This part carries a servo motor on its machine and holds the front bearing. Stations run rearward from the mounting face; angles run anticlockwise from the right, seen from the rear.

- Machine: flange 130 square, spigot 110 h7 x 3, four 9 mm holes on a 145 circle at 45°. M8 heads, 13 across, sit 12 mm back.
- Frame: joint face at 18, bore 119, O-ring cord 1.5, M5 threads on a 136 circle at 30° and every 90°. Their screws enter from the front and stay below the mounting face.
- Bearing: in a steel sleeve 66.09 x 16, stopped at 24.5 by a face open to 55.
- Seal plate: 90 pilot, seat at 5, four M4 on a 78 circle at 45°. An O-ring round its nose seals in the 66 bore, ahead of the sleeve. The plate clamps the bearing, through a shim, against the face at 24.5 with 2.7 to 4.5 kN. The shim is 0.5 nominal, picked from 0.3 to 0.7 to suit the measured seat, bearing and plate.
- Winding ends: radius 39.5 to 55.3, reaching forward to 18, and to 16 beyond radius 44. The rotor starts at 28.5.
- Loads: 1,750 N radial at the bearing, 490 N axial, 42 N m.
- Up to 100 °C, coolant spray; 12,000 a year.

The bearing and the winding ends need the same length, so I nest them. A hub 75 across at its end reaches back to 27.6, inside the coils, and leaves 4.5 mm of wall round the sleeve.

At 12,000 a year this is a die casting in A380. The web follows the seal plate's recess and the coil room in steps, about 4 mm thick and 7 mm behind the spigot, with eight ribs. Cored pockets in the joint face and the ears keep the thick places thin.

Cast faces carry 0.5 mm of stock. Spigot, mounting face and sleeve seat are turned in one chucking. The sleeve's bore is finished after pressing, true to the spigot, so the bearing runs true to the machine. The sleeve seat is 66.00, which gives 0.09 of grip; about 0.04 is left at 100 °C.

Four edge notches, 8.5 deep, sink the M5 heads and washers 2.5 mm below the mounting face. The corners behind the flange are relieved for the M8 heads. The register has an O-ring groove beside the joint face. Paint covers the outside, with face and spigot masked.

CAD program (CadQuery, mm):

```python
"""Front bracket."""

import math
import cadquery as cq

FLANGE, FLANGE_T, CORNER_D, CORNER_R, EAR_EDGE = 130, 12, 165, 4, 1
SPIGOT_D, SPIGOT_H, SPIGOT_CHAMFER = 110, 3, 0.8
MOUNT_PCD, MOUNT_D, MOUNT_ANGLE = 145, 9, 45
FRAME_Z = 18
STOCK = 0.5  # on cast faces that are machined
DRAFT, CORE_DRAFT = 1, 2.5
LEAD_IN = 0.5
SLIP = 0.03  # play of a register, on the diameter
THREADS = {2: (0.4, 1.6), 2.5: (0.45, 2.05), 3: (0.5, 2.5), 4: (0.7, 3.3), 5: (0.8, 4.2)}  # pitch, tap drill
CLEARANCE = {2: 2.2, 2.5: 2.8, 3: 3.4, 4: 4.5, 5: 5.5}
RELIEF = 42.5
RELIEF_R = 13
BOLT_PCD = 136
BOLT_ANGLE = 30
NOTCH_W, NOTCH_DEPTH = 12.5, 8.5
LIGHTENER_PCD, LIGHTENER_ANGLE, LIGHTENER_D = 139, -32, 7
LIGHTENER_R = 62.35
LIGHTENER_W = 3.8
FRONT_LIGHTENER_ARCS = [(start + 90 * k, end + 90 * k) for k in range(4) for start, end in ((11, 23), (37, 79))]
EAR_CORE, EAR_CORE_D, EAR_CORE_DEPTH = (60.3, 45.8), 4, 7.5
FRONT_REGISTER_D = 119
REGISTER_L = 4
REGISTER_WALL = 2.8
GLAND_W = 2
GLAND_DEPTH = 1.15
GLAND_LAND = 0.7
FRONT_BEARING = (30, 62, 16)
FRONT_BEARING_Z = 8
FRONT_SHOULDER_Z = FRONT_BEARING_Z + FRONT_BEARING[2]
SHIM_T = 0.5
FRONT_SEAT_Z = FRONT_SHOULDER_Z + SHIM_T
FRONT_SLEEVE_D = 66
FRONT_HUB_D = 75
FRONT_HUB_BORE = 55
FRONT_HUB_END = 27.6
FRONT_WALL_Z, FRONT_WELL_Z, FRONT_RIB_Z, FRONT_BOSS_Z = 9, 4, 13, 16.2
RIB_T = 3
BOSS_D = 8.5
RECESS_D, RECESS_Z = 90, 5
PLATE_PCD = 78
PLATE_ANGLE = 45
PLATE_TAP = 7.8


def polar(radius, angle):
    return radius * math.cos(math.radians(angle)), radius * math.sin(math.radians(angle))


def turned_by(point, angle):
    x, y = polar(1, angle)
    return point[0] * x - point[1] * y, point[0] * y + point[1] * x


def circle_of(diameter, angle, count=4):
    """Places on a pitch circle."""
    return [polar(diameter / 2, angle + 360 * k / count) for k in range(count)]


def lean(height, angle=CORE_DRAFT):
    """How far a drafted wall moves over its height."""
    return height * math.tan(math.radians(angle))


def revolved(points):
    """Half a section through the axis, with corners (radius, z) or (radius, z, fillet), revolved."""
    corners = [p[:2] for p in points]
    sketch = cq.Sketch().polygon([*corners, corners[0]])
    for x, z, radius in (p for p in points if len(p) > 2):
        sketch = sketch.vertices(cq.selectors.NearestToPointSelector((x, z, 0))).fillet(radius).reset()
    return cq.Workplane("XZ").placeSketch(sketch).revolve(360, (0, 0, 0), (0, 1, 0))


def drill_depth(size, tap_depth):
    return tap_depth + 1.5 * THREADS[size][0] + 0.1


def tapped_hole(size, depth):
    """A blind tapped hole along +Z, with the tap drill's run-out and point."""
    r, end = THREADS[size][1] / 2, drill_depth(size, depth)
    return revolved([(0, 0), (size / 2, 0), (size / 2, depth), (r, depth), (r, end), (0, end + 0.6 * r)])


def core_pins(points, z, diameter, depth, way=-1):
    """Drafted, cored holes that go down from z, or up from it if way is 1."""
    pin = cq.Solid.makeCone(diameter / 2, diameter / 2 - lean(depth, 2), depth,
                            cq.Vector(0, 0, 0), cq.Vector(0, 0, way))
    return cq.Workplane("XY", origin=(0, 0, z)).pushPoints(points).eachpoint(lambda loc: pin.moved(loc), True)


BOLTS = circle_of(BOLT_PCD, BOLT_ANGLE)
LIGHTENERS = circle_of(LIGHTENER_PCD, LIGHTENER_ANGLE)
EAR_CORES = [turned_by(p, 90 * k) for k in range(4) for p in (EAR_CORE, EAR_CORE[::-1])]
MOUNTS = circle_of(MOUNT_PCD, MOUNT_ANGLE)
PLATE_SCREWS = circle_of(PLATE_PCD, PLATE_ANGLE)
SPIGOT_PROFILE = [(SPIGOT_D / 2 - SPIGOT_CHAMFER, -SPIGOT_H), (SPIGOT_D / 2, SPIGOT_CHAMFER - SPIGOT_H), (SPIGOT_D / 2, 0)]
FRONT_BORE_PROFILE = [
    (RECESS_D / 2 + 0.3, -SPIGOT_H), (RECESS_D / 2, 0.3 - SPIGOT_H), (RECESS_D / 2, RECESS_Z),
    (FRONT_SLEEVE_D / 2 + LEAD_IN, RECESS_Z), (FRONT_SLEEVE_D / 2, RECESS_Z + LEAD_IN),
    (FRONT_SLEEVE_D / 2, FRONT_SEAT_Z), (FRONT_HUB_BORE / 2, FRONT_SEAT_Z)]


def lightener(z, depth, start, end):
    """A cored pocket in a bracket's joint face; it lies under the frame's end, outside the O-ring."""
    r, top = LIGHTENER_R, LIGHTENER_W / 2
    bottom = top - lean(depth, DRAFT)
    plane = cq.Workplane("XZ", origin=(0, 0, z))
    groove = (
        plane.polyline([(r - top, 0), (r + top, 0), (r + bottom, -depth), (r - bottom, -depth)])
        .close()
        .revolve(end - start, (0, 0, 0), (0, 1, 0))
    )
    # Half a cone rounds off each end
    cap = (
        cq.Workplane("XZ", origin=(0, 0, z))
        .polyline([(r, 0), (r + top, 0), (r + bottom, -depth), (r, -depth)])
        .close()
        .revolve(180, (r, 0, 0), (r, 1, 0))
    )
    return (
        groove.union(cap.rotate((r, 0, 0), (r, 0, 1), 180))
        .union(cap.rotate((0, 0, 0), (0, 0, 1), end - start))
        .rotate((0, 0, 0), (0, 0, 1), start)
    )


def bolt_notch():
    """An edge notch that sinks a bracket screw below the mounting face."""
    width = NOTCH_W + 2 * lean(NOTCH_DEPTH / 2)
    return (
        cq.Workplane("XY", origin=(0, 0, -STOCK))
        .center(BOLTS[0][0] + NOTCH_W / 2, BOLTS[0][1])
        .slot2D(NOTCH_W + width, width)
        .extrude(NOTCH_DEPTH + STOCK, taper=CORE_DRAFT)
    )


def front_bracket_casting():
    back, register_end = FRAME_Z + STOCK, FRAME_Z + REGISTER_L + STOCK
    register, hub = FRONT_REGISTER_D / 2 + STOCK, FRONT_HUB_D / 2
    mouth, well = FRONT_REGISTER_D / 2 - REGISTER_WALL, RECESS_D / 2 + 4
    spigot, recess, seat = SPIGOT_D / 2 + STOCK, RECESS_D / 2 - STOCK, FRONT_SLEEVE_D / 2 - STOCK

    flange = cq.Sketch().rect(FLANGE, FLANGE).circle(CORNER_D / 2, mode="i").vertices().fillet(CORNER_R)
    casting = cq.Workplane("XY", origin=(0, 0, -STOCK)).placeSketch(flange).extrude(back + STOCK, taper=DRAFT)
    reliefs = (
        cq.Sketch()
        .rarray(2 * RELIEF + 40, 2 * RELIEF + 40, 2, 2)
        .rect(40, 40)
        .reset()
        .vertices()
        .fillet(RELIEF_R)
    )
    casting = casting.cut(
        cq.Workplane(cq.Plane((0, 0, back), (1, 0, 0), (0, 0, -1)))
        .placeSketch(reliefs)
        .extrude(back - FLANGE_T, taper=1.5)
    )
    casting = (
        casting.edges()
        .filter(lambda e: abs(e.Center().z - FLANGE_T) < 0.01
                and math.hypot(e.Center().x, e.Center().y) > MOUNT_PCD / 2 + 2)
        .fillet(EAR_EDGE)
    )
    # Spigot in front; register and bearing hub behind
    casting = casting.union(revolved([
        (0, -SPIGOT_H - STOCK), (spigot, -SPIGOT_H - STOCK), (spigot + 0.2, -STOCK), (register + 0.2, back),
        (register, register_end), (mouth, register_end), (hub, FRONT_HUB_END), (0, FRONT_HUB_END)]))
    # Room for the coil ends
    casting = casting.cut(revolved([
        (hub, FRONT_HUB_END), (hub + lean(FRONT_HUB_END - FRONT_WALL_Z), FRONT_WALL_Z, 1.5),
        (well, FRONT_WALL_Z, 1.5), (well + 0.4, FRONT_WELL_Z, 1.5),
        (mouth - lean(register_end - FRONT_WELL_Z, 2), FRONT_WELL_Z, 1.5), (mouth, register_end),
        (mouth, FRONT_HUB_END)]))
    casting = casting.union(
        cq.Workplane("XY", origin=(0, 0, FRONT_WELL_Z - 1))
        .polarArray((hub + mouth) / 2, 0, 360, 8)
        .rect(mouth - hub + 2, RIB_T + 0.6)
        .extrude(FRONT_RIB_Z - FRONT_WELL_Z + 1, taper=CORE_DRAFT)
    )
    casting = casting.union(core_pins(PLATE_SCREWS, RECESS_Z, BOSS_D + 0.5, FRONT_BOSS_Z - RECESS_Z, way=1))
    # Cored recess and bearing seat
    casting = casting.cut(revolved([
        (0, -SPIGOT_H - STOCK), (recess, -SPIGOT_H - STOCK), (recess - 0.3, RECESS_Z - STOCK, 0.8),
        (seat + 0.2, RECESS_Z - STOCK), (seat - 0.4, FRONT_SEAT_Z - STOCK, 0.8),
        (FRONT_HUB_BORE / 2 + 0.15, FRONT_SEAT_Z - STOCK), (FRONT_HUB_BORE / 2, FRONT_HUB_END),
        (0, FRONT_HUB_END)]))
    notch = bolt_notch()
    for k in range(4):
        casting = casting.cut(notch.rotate((0, 0, 0), (0, 0, 1), 90 * k))
    casting = (
        casting.cut(core_pins(MOUNTS, FLANGE_T, MOUNT_D - STOCK, FLANGE_T + STOCK))
        .cut(core_pins(BOLTS, back, CLEARANCE[5] - STOCK, back - NOTCH_DEPTH))
        .cut(core_pins(LIGHTENERS, back, LIGHTENER_D, back - FRONT_WELL_Z + 1))
        .cut(core_pins(EAR_CORES, FLANGE_T, EAR_CORE_D, EAR_CORE_DEPTH))
    )
    for start, end in FRONT_LIGHTENER_ARCS:
        casting = casting.cut(lightener(back, back - FRONT_WELL_Z, start, end))
    return casting


far, end = CORNER_D / 2 + 1, FRAME_Z + REGISTER_L
register_r = (FRONT_REGISTER_D - SLIP) / 2
gland_r, gland_z = FRONT_REGISTER_D / 2 - GLAND_DEPTH, FRAME_Z + GLAND_LAND

bracket = front_bracket_casting()
bracket = bracket.cut(revolved([
    (0, -2 * SPIGOT_H), (far, -2 * SPIGOT_H), (far, 0), *SPIGOT_PROFILE[::-1], *FRONT_BORE_PROFILE,
    (0, FRONT_SEAT_Z)]))
bracket = bracket.cut(revolved([
    (RECESS_D / 2, end + 1), (RECESS_D / 2, end), (register_r - LEAD_IN, end), (register_r, end - LEAD_IN),
    (register_r, FRAME_Z), (far, FRAME_Z), (far, end + 1)]))
# The O-ring groove in the register, next to the joint face
bracket = bracket.cut(revolved([
    (gland_r, gland_z), ((FRONT_REGISTER_D + 1) / 2, gland_z),
    ((FRONT_REGISTER_D + 1) / 2, gland_z + GLAND_W), (gland_r, gland_z + GLAND_W)]))
bracket = (
    bracket.copyWorkplane(cq.Workplane("XY", origin=(0, 0, FRAME_Z)))
    .pushPoints(MOUNTS)
    .hole(MOUNT_D)
    .pushPoints(BOLTS)
    .hole(CLEARANCE[5])
)
plate_hole = tapped_hole(4, PLATE_TAP)
for x, y in PLATE_SCREWS:
    bracket = bracket.cut(plate_hole.translate((x, y, RECESS_Z)))

result = bracket
```
